A robot's one-piece cover, 3 mm ABS and about 4 kg with its fittings, has to be screwed down at four places to steel arms inside it, without a screw showing outside. At each place the arm offers a flat, level top, 84 mm wide, and two M5 screws from below, 40 mm apart along the wall and 26.3 mm in from where the cover's inner face meets that level; the face leans inward by 3° as it rises. What is wanted is the piece between cover and arm, 600 a year, for indoor use and repeated removal.

Since the cover is ABS, a block of the same plastic can be solvent bonded to it, and nothing pierces the outside. The block is sawn from strip that has the wall's 3° slope along one edge, so the joint closes over its full height.

It is 60 mm long and 20 high, which gives 1,200 mm² of bond to the wall. At its foot it is 35.3 mm wide: 26.3 from wall to screws, and 9 beyond them.

Bare threads in ABS would wear out with repeated removal. Two 6 mm holes therefore take heat-set M5 inserts, 8 mm long. The holes go right through, so a screw that is a little long doesn't bottom. The flat foot rests on the arm and sets the cover's height.

The part in CadQuery (millimetres):

```python
"""Shell block. The origin is on the foot, at the middle of the edge farthest from the cover's wall; x runs toward the wall, y along it and z up."""

import math
import cadquery as cq

PLATE = 3.04
SHELL_W = 600
SHELL_FOOT = 90
SHELL_DRAFT = 3
SHELL_WALL = 3
LEAN = math.tan(math.radians(SHELL_DRAFT))
BLOCK_IN, BLOCK_L, BLOCK_H, SHELL_SCREW_X, SHELL_SCREW_Y = 261, 60, 20, 270, 20  # bonded shell blocks
CASTOR = dict(d=75, w=25, h=100, along=67, across=77, t=2.5, ha=51.5, hc=61.5, hole=8.2, trail=30, hub=32, axle=8, race=50, rh=9, edge=4)
OUTRIGGER_TOP = CASTOR["h"] + PLATE

BLOCK_W = SHELL_W / 2 - SHELL_WALL / math.cos(math.radians(SHELL_DRAFT)) - (OUTRIGGER_TOP - SHELL_FOOT) * LEAN - BLOCK_IN
BLOCK_INSERTS = [(SHELL_SCREW_X - BLOCK_IN, s * SHELL_SCREW_Y) for s in (-1, 1)]

block = (
    cq.Workplane("XZ")
    .polyline([(0, 0), (BLOCK_W, 0), (BLOCK_W - BLOCK_H * LEAN, BLOCK_H), (0, BLOCK_H)])
    .close()
    .extrude(BLOCK_L / 2, both=True)
)
inserts = cq.Workplane("XY").pushPoints(BLOCK_INSERTS).circle(6 / 2).extrude(BLOCK_H)  # heat-set inserts M5

result = block.cut(inserts)
```
